Three servos in a desktop teaching arm are each held by their ears against a flat plate, and this piece does the pressing from behind. The case is 22.8 x 12.2 mm and the ears are 32.3 mm long overall and 2.5 mm thick; two M3 screws pass 10.5 mm to either side of the case's middle and thread into the plate. The servo's lead, three 1.2 mm wires side by side, leaves one end of the case behind the ears. The piece has to slide on past that point, and on two of the servos the lead folds under the case and returns to the plate past the far ear. The servo can stall at 0.14 N m. Yearly need: 6,000.

A frame that surrounds the case loads both ears evenly with only two screws. I cut it by laser from 3 mm acrylic, 42.5 x 29 mm, with a 23.3 x 12.7 mm window and 3.2 mm clearance holes.

The lead sets the rest of the shape. At one end a notch 2 mm deep lets the frame slide over the lead's root. At the other, a 5.5 mm wide notch runs to 20 mm from the middle. The ear ends at 16.15, so 3.85 mm stays open behind it for the flat lead. The frame reaches 24 mm on that side to close round the notch, and only 18.5 mm on the other.

The screws go an eighth of a turn past contact, about 11 N each. Each side rail then bends under 5.5 N at roughly 14 mm. Beside the screw hole 4.95 mm of width is left, which gives about 10 MPa, so they should not be driven harder.

The model, in build123d:

```python
"""Collar."""

from build123d import *

T = 3  # extruded acrylic sheet, within 0.15
RUN_HOLE = 3.2  # an M3 screw passes or turns in it
SERVO_L, SERVO_W = 22.8, 12.2
WINDOW_L, WINDOW_W = SERVO_L + 0.5, SERVO_W + 0.5
COLLAR_FRONT, COLLAR_BACK, COLLAR_W, COLLAR_R = 18.5, 24, 29, 5  # from the middle of the window
COLLAR_SCREW = 10.5  # to each side of the case
NOTCH_END, NOTCH_W = 20, 5.5
LEAD_NOTCH = 2  # lets a collar slide over the root of the lead


def collar_window():
    """The opening for a servo's case, with a notch at the end where its lead leaves."""
    with BuildSketch() as window:
        Rectangle(WINDOW_L, WINDOW_W)
        with Locations((WINDOW_L / 2, 0)):
            RectangleRounded(2 * LEAD_NOTCH, NOTCH_W, 1)
    return window.sketch


window = collar_window()
with BuildPart() as collar:
    with BuildSketch():
        with Locations(((COLLAR_FRONT - COLLAR_BACK) / 2, 0)):
            RectangleRounded(COLLAR_FRONT + COLLAR_BACK, COLLAR_W, COLLAR_R)
        add(window, mode=Mode.SUBTRACT)
        with Locations((-NOTCH_END / 2, 0)):  # the lead passes behind the ear
            RectangleRounded(NOTCH_END, NOTCH_W, 1, mode=Mode.SUBTRACT)
        with GridLocations(0, 2 * COLLAR_SCREW, 1, 2):
            Circle(RUN_HOLE / 2, mode=Mode.SUBTRACT)
    extrude(amount=T)

result = collar.part
```
